- Lower, sliding half of a conveyor stand. It sets the height on an uneven floor.
- Datum: the floor, with the leg at its usual setting.
- It slides on an upright channel, 63.5 mm wide and 34.9 mm deep, against the outside of its web.
- Three M10 bolts through the upright's web clamp it. They sit 415, 278 and 186 mm up on end stands, and 428, 291 and 200 mm up on the middle one. Other upright holes follow at 45.7 mm.
- End stands must rise by at least 12 mm without rebolting.
- A 6.35 mm foot plate is welded under it.
- On end stands, a gusset above comes down to 472 mm.
- Load: 1.9 kN downward; 1800 a year.

Height has to be set without steps, so the leg has slots where the upright has holes. There are two, each 11 mm wide and 127 mm between end centres, with their middles 229 and 396 mm up. One slot of the same reach would leave the web open over 305 mm; the 29 mm bridge between two ties its halves together.

At the end stands the slots let the leg go down 15 mm before a bolt meets a slot's end, so the bed can rise by that much. For more, the bolts move to other holes.

The leg is a channel of 2.66 mm S235, laser-cut and bent. At 69.85 mm wide it leaves 0.5 mm a side round the upright, enough to slide after coating without rocking much. The flanges match the upright's 34.9 mm.

It starts on the 6.35 mm foot and ends 470 mm up, 2 mm under the gusset. The three bolts hold 1.9 kN by friction, about 630 N each.

The model, in CadQuery:

```python
"""Leg. The origin lies on the floor, under the web's outer face; y is up."""

import cadquery as cq

GA12 = 2.66
PLATE_MID = 6.35
BOLT_HOLE = 11
LEG_FLANGE = 34.9
LEG_WIDTH, LEG_TOP, LEG_SLOT, LEG_SLOT_ZS = 69.85, 470, 127, (229, 396)


def channel(length, width, reach):
    """A 12 gauge channel along x, its web on z = 0."""
    outer, inner = width / 2, width / 2 - GA12
    return (
        cq.Workplane("YZ")
        .polyline([
            (-outer, 0), (outer, 0), (outer, reach), (inner, reach),
            (inner, GA12), (-inner, GA12), (-inner, reach), (-outer, reach),
        ])
        .close()
        .extrude(length / 2, both=True)
        .edges("|X").edges(">>Z[1]").fillet(GA12)
        .edges("|X").edges("<Z").fillet(2 * GA12)
    )


slots = (
    cq.Workplane("XY")
    .pushPoints([(0, z) for z in LEG_SLOT_ZS])
    .slot2D(LEG_SLOT + BOLT_HOLE, BOLT_HOLE, 90)
    .extrude(GA12)
)

leg = (
    channel(LEG_TOP - PLATE_MID, LEG_WIDTH, LEG_FLANGE)
    .rotate((0, 0, 0), (0, 0, 1), 90)
    .translate((0, (LEG_TOP + PLATE_MID) / 2, 0))
    .cut(slots)
)

result = leg
```
